Three a year are needed of the body that joins a 4 kg soccer robot's legs to its shoulders and houses its computer, indoors. From the middle of the hip plate's top (x sideways, y rearward, z up) it meets: M2.5 servo threads below at x ±19 and ±49, y −6 and 28; studs for a 95.9 mm wide card at (−42.9, ±40), (42.9, 36.2) and (42.9, −37.5); loom openings at (±24, −33) for 24 × 9 mm plugs; shoulder servos on faces at x ±63.5, axis z 110.8, threads at y ±15, z 99.8 and y ±8.5, z 75, with a 22 mm wide raised middle above z 79.8; cover lips at y ±40.5, z 13.8 and 75.8; a deck at y 0 and 22, z 62.3; a 40 × 10 mm fan centred at z 28.3; an 11 mm wide loom splice tied to each wall at y −27, z 35.8; and air windows in the hip plate, 23 × 42 mm at (±34, 11) and 22 × 24 mm at (0, 29) and (0, −9). Falls put 500 N rearward on each side through the front cover's top flange at z 85, or 550 N forward on the lower rear edge.

The body has to tie two shoulder faces to one floor and stay open for fitting electronics. A single U folded from 1.5 mm 5052-H32 does that with two bends and no joints.

- The walls stand 127 mm apart inside. The 95.9 mm card leaves 15.6 mm at each side, so the 10 mm fan fits beside it.
- Each wall rises in two horns round a 23 mm slot that is open at the top. The shoulder servos, joined beforehand, drop in from above.
- The floor has 4.2 mm holes for clinched standoffs, and rounded openings for looms and air. A clinched M3 standoff needs about 6 mm from its centre to an edge, or the sheet may bulge and hold it poorly. The air window at x 34 therefore ends at y 30, which leaves 6.2 mm to the hole at (42.9, 36.2); ending at y 32, like the hip plate's window below, it would leave only 4.2 mm. The floor covers the last 2 mm of the hip plate's window there.
- Slotted vents in both walls let the fan blow straight across.
- A 1.7 mm step at each wall's front top corner stops the cover's flange in a forward fall. Its contact is only 1.5 × 1.5 mm, so 500 N gives 222 MPa and may dent it.
- The rear cover bears on the floor's 121 mm long edge: 550 / (121 × 1.5) = 3 MPa.

CAD program (CadQuery, mm):

```python
"""Chest frame. Floor and side walls. Each wall rises in two horns that carry a shoulder servo.

The origin is the middle of the hip axis, 76.2 below the middle of the hip plate's top.
"""

import math
import cadquery as cq

THIN = 1.5
HEAVY = 2.5
CLEAR = {2: 2.2, 2.5: 2.7, 3: 3.3, 4: 4.3}
CLINCH_HOLE = 4.2
SMALL = dict(name="RX28", width=35.6, nose=12, tail=38.6, thick=35.5, face=16, flange=4, core=24.4, pad=22, pad_end=31,
             disc=22, ring=16, thread=2, row=15, holes=(6, -11, -28), tail_hole=(8.5, -35.8), socket=-20)
DISC_RISE = 4
PAD_ROOM = 0.5  # round the raised middle of a servo's face
HIP_X = 34
SHOULDER_Z = 187
FORK_RISE = 28
TIE_SLOT = (1.6, 4)
SPLICE = (5, 11, 24)  # a joint in a leg's loom where leads branch off
THRUST_WASHER = 1
THRUST_CAGE = 2
SHIM = 0.2
THRUST_Z = FORK_RISE + HEAVY
THRUST_STACK = 2 * THRUST_WASHER + THRUST_CAGE + SHIM
YAW_LIP = 1.3
COLLAR = (26, 1.2)
SPACER_LONG = THRUST_STACK + YAW_LIP + SHIM + COLLAR[1]
YAW_Z = THRUST_Z + SPACER_LONG + DISC_RISE + SMALL["face"]
YAW_SCREWS = [(s * SMALL["row"], -y) for s in (-1, 1) for y in SMALL["holes"][::2]]
HIP_PLATE = (116, 96, 5)
HIP_SEAT = 2.2
HIP_PLATE_Z = YAW_Z + SMALL["face"] - HIP_SEAT
CHEST_WIDE, CHEST_DEEP, CHEST_TOP = 130, 100, 162
FLOOR_Z = HIP_PLATE_Z + HIP_PLATE[2] + THIN
WALL_X, COVER_Y = CHEST_WIDE / 2 - THIN, CHEST_DEEP / 2 - THIN
WALL_SCREW_Y = 40.5
WALL_SCREW_Z = (90, 152)
DECK_SCREWS = [(0, 138.5), (22, 138.5)]
GROMMET_HOLE, GROMMETS = (26, 19, 5), [(-24, -33), (24, -33)]  # every plug, splice and USB socket passes
AIR_WINDOWS = [(-HIP_X, 11, 23, 42), (HIP_X, 10, 23, 40), (0, 29, 22, 24), (0, -9, 22, 24)]  # x, y, width, length; the second is shorter, to end 6 mm from a standoff's middle
WINDOW_CORNER = 3.5
PC104, PC104_HOLES = (90.17, 95.89), [(5.08, 5.08), (85.09, 5.08), (8.89, 90.81), (82.55, 90.81)]
CARD_HOLES = [(v - PC104[1] / 2, PC104[0] / 2 - u) for u, v in PC104_HOLES]
FAN_Z = 104.5
FAN_HOLES = 32
FAN_SCREWS = [(y * FAN_HOLES / 2, FAN_Z + z * FAN_HOLES / 2) for y in (-1, 1) for z in (-1, 1)]
WALL_VENTS = {0: 36, 7: 32, 14: 22}  # y and length
CHEST_SPLICE = (-27, 112)  # y and z on each wall
BRIM = 16
NOTCH_PLAY = 0.2
BRACKET_WIDE = 36


def flange_holes(servo, rows=(), tail=False):
    """Pairs of a flange's holes, by their row from the nose, and the pair at the tail."""
    pairs = [(servo["row"], servo["holes"][k]) for k in rows] + [servo["tail_hole"]] * tail
    return [(s * x, y) for x, y in pairs for s in (-1, 1)]


def window(plane, origin, wide, long, corner):
    """A block with rounded corners, to cut a window through a sheet."""
    along = {"XY": "|Z", "YZ": "|X"}[plane]
    return cq.Workplane(plane, origin=origin).rect(wide, long).extrude(THIN).edges(along).fillet(corner)


def bend(x, z, t, half_long):
    """A square bend along Y, from a wall down to the floor. Its inside faces meet at x and z."""
    c = math.sqrt(0.5)
    return (
        cq.Workplane("XZ", origin=(x - t, 0, z + t))
        .moveTo(t, 0)
        .lineTo(2 * t, 0)
        .threePointArc((2 * t * c, -2 * t * c), (0, -2 * t))
        .lineTo(0, -t)
        .threePointArc((t * c, -t * c), (t, 0))
        .close()
        .extrude(half_long, both=True)
    )


def notch(servo):
    """Half the width and the length of the room that a bracket leaves for a servo's raised middle."""
    return servo["pad"] / 2 + PAD_ROOM, servo["pad_end"] + PAD_ROOM


(slot, slot_long), horn = notch(SMALL), SHOULDER_Z + SMALL["holes"][1] + 4
tie_pitch = SPLICE[1] + TIE_SLOT[0]

side = (
    cq.Workplane("YZ", origin=(WALL_X, 0, 0))
    .polyline([
        (-CHEST_DEEP / 2, FLOOR_Z + THIN),
        (CHEST_DEEP / 2, FLOOR_Z + THIN),
        (CHEST_DEEP / 2, CHEST_TOP),
        (BRACKET_WIDE / 2, CHEST_TOP),
        (BRACKET_WIDE / 2, horn),
        (-BRACKET_WIDE / 2, horn),
        (-BRACKET_WIDE / 2, CHEST_TOP),
        (-CHEST_DEEP / 2, CHEST_TOP),
    ])
    .close()
    .extrude(THIN)
    .edges("|X and (not <Z)")
    .fillet(2)
    .cut(window("YZ", (WALL_X, 0, SHOULDER_Z - slot_long / 2), 2 * slot, slot_long, 1))
    .moveTo(-CHEST_DEEP / 2, CHEST_TOP - THIN - NOTCH_PLAY)
    .rect(BRIM, THIN + NOTCH_PLAY, centered=False)
    .cutBlind(THIN)
    .pushPoints([(x, SHOULDER_Z + y) for x, y in flange_holes(SMALL, (1,), tail=True)])
    .circle(CLEAR[2.5] / 2)
    .cutBlind(THIN)
    .pushPoints([(s * WALL_SCREW_Y, z) for s in (-1, 1) for z in WALL_SCREW_Z] + DECK_SCREWS + FAN_SCREWS)
    .circle(CLEAR[3] / 2)
    .cutBlind(THIN)
    .pushPoints([(CHEST_SPLICE[0] + s * tie_pitch / 2, CHEST_SPLICE[1]) for s in (-1, 1)])
    .rect(*TIE_SLOT)
    .cutBlind(THIN)
)
for y, long in WALL_VENTS.items():
    side = side.pushPoints(list({(y, FAN_Z), (-y, FAN_Z)})).slot2D(long, 5, 90).cutBlind(THIN)
side = side.union(bend(WALL_X, FLOOR_Z, THIN, CHEST_DEEP / 2))

floor = (
    cq.Workplane("XY", origin=(0, 0, FLOOR_Z - THIN))
    .rect(2 * (WALL_X - THIN), CHEST_DEEP)
    .extrude(THIN)
    .moveTo(2 * THIN - WALL_X - NOTCH_PLAY, COVER_Y - NOTCH_PLAY)
    .rect(2 * (WALL_X - 2 * THIN + NOTCH_PLAY), CHEST_DEEP - COVER_Y + NOTCH_PLAY, centered=False)
    .cutBlind(THIN)
    .pushPoints([(s * HIP_X + x, y) for s in (-1, 1) for x, y in YAW_SCREWS])
    .circle(CLEAR[2.5] / 2)
    .cutBlind(THIN)
    .pushPoints(CARD_HOLES)
    .circle(CLINCH_HOLE / 2)
    .cutBlind(THIN)
)
for x, y in GROMMETS:
    floor = floor.cut(window("XY", (x, y, FLOOR_Z - THIN), *GROMMET_HOLE))
for x, y, wide, long in AIR_WINDOWS:
    floor = floor.cut(window("XY", (x, y, FLOOR_Z - THIN), wide, long, WINDOW_CORNER))

result = floor.union(side).union(side.mirror("YZ"))
```
